On a racing drone's clockwise rotors, a nut clamps the propeller to the motor. The stud is M5 by 0.8 with a left-hand thread. It ends 12.5 mm above the propeller's seat, and its thread starts 6 mm above that seat. Hubs are 6.5 to 7.3 mm high and 13.8 mm across, of glass-filled nylon, with a bore of 5.1 mm. The motor gives up to 50 mN m and the rotor turns at up to 21,000 rpm, so mass and imbalance count. Pilots change propellers outdoors with whatever thin pin or key they carry. There are two such rotors on each craft, which makes 40,000 nuts a year.

A spinning nut should be light and round, so I turn it from aluminium 6061-T6 bar and anodise it against wear and weather. Hexagon flats aren't needed: a 1.5 mm cross hole near the tip takes a pin for tightening, and being drilled right through it keeps the balance.

The foot is 9.6 mm across. Over the 5.1 mm bore that leaves 52 mm² bearing on the nylon, and the nut stays inside the hub's edge.

The thread is 6.5 mm deep. With the thinnest hub the stud stands 12.5 - 6.5 = 6 mm proud, and with the thickest 5.2 mm, so the nut always lands on the hub before the thread runs out. The drill goes on to 7.8 mm to give the tap room. From 0.8 mm above the foot the outside closes in a smooth curve to a round tip, 11.7 mm high in all.

The part in OpenSCAD (millimetres):

```openscad
// Left-hand propeller nut.

$fn = 96;

STUD_D = 5;
NUT_D = 9.6;
NUT_H = 11.7;
NUT_LAND = 0.8;
NUT_TIP_R = 1.9;
NUT_THREAD_L = 6.5;
NUT_DRILL_D = 4.2;
NUT_DRILL_L = 7.8;
KEY_HOLE_D = 1.5;
KEY_HOLE_Z = 9;

// Points of an arc about centre, from one angle to another.
function arc(centre, r, from, to, steps) =
    [for (i = [0:steps])
        let (a = from + (to - from) * i / steps)
        centre + r * [cos(a), sin(a)]];

// The ogive, as (radius, z): the flank runs into the round tip at flank_angle.
rise = NUT_H - NUT_TIP_R - NUT_LAND;
fall = NUT_D / 2 - NUT_TIP_R;
flank = NUT_TIP_R + (rise^2 + fall^2) / (2 * fall);
centre = [NUT_D / 2 - flank, NUT_LAND];
flank_angle = atan2(rise, -centre[0]);

module nut_profile() {
    tip = arc([0, NUT_H - NUT_TIP_R], NUT_TIP_R, flank_angle, 90, 20);
    polygon(concat(
        arc(centre, flank, 0, flank_angle, 32),
        [for (i = [1:len(tip) - 1]) tip[i]],
        [
            [0, NUT_DRILL_L + NUT_DRILL_D / 2 / tan(70)],
            [NUT_DRILL_D / 2, NUT_DRILL_L],
            [NUT_DRILL_D / 2, NUT_THREAD_L],
            [STUD_D / 2, NUT_THREAD_L],
            [STUD_D / 2, 0],
            [NUT_D / 2, 0]
        ]
    ));
}

module nut() {
    difference() {
        rotate_extrude() nut_profile();
        translate([0, 0, KEY_HOLE_Z])
            rotate([0, 90, 0])
                cylinder(d = KEY_HOLE_D, h = NUT_D, center = true);
    }
}

nut();
```
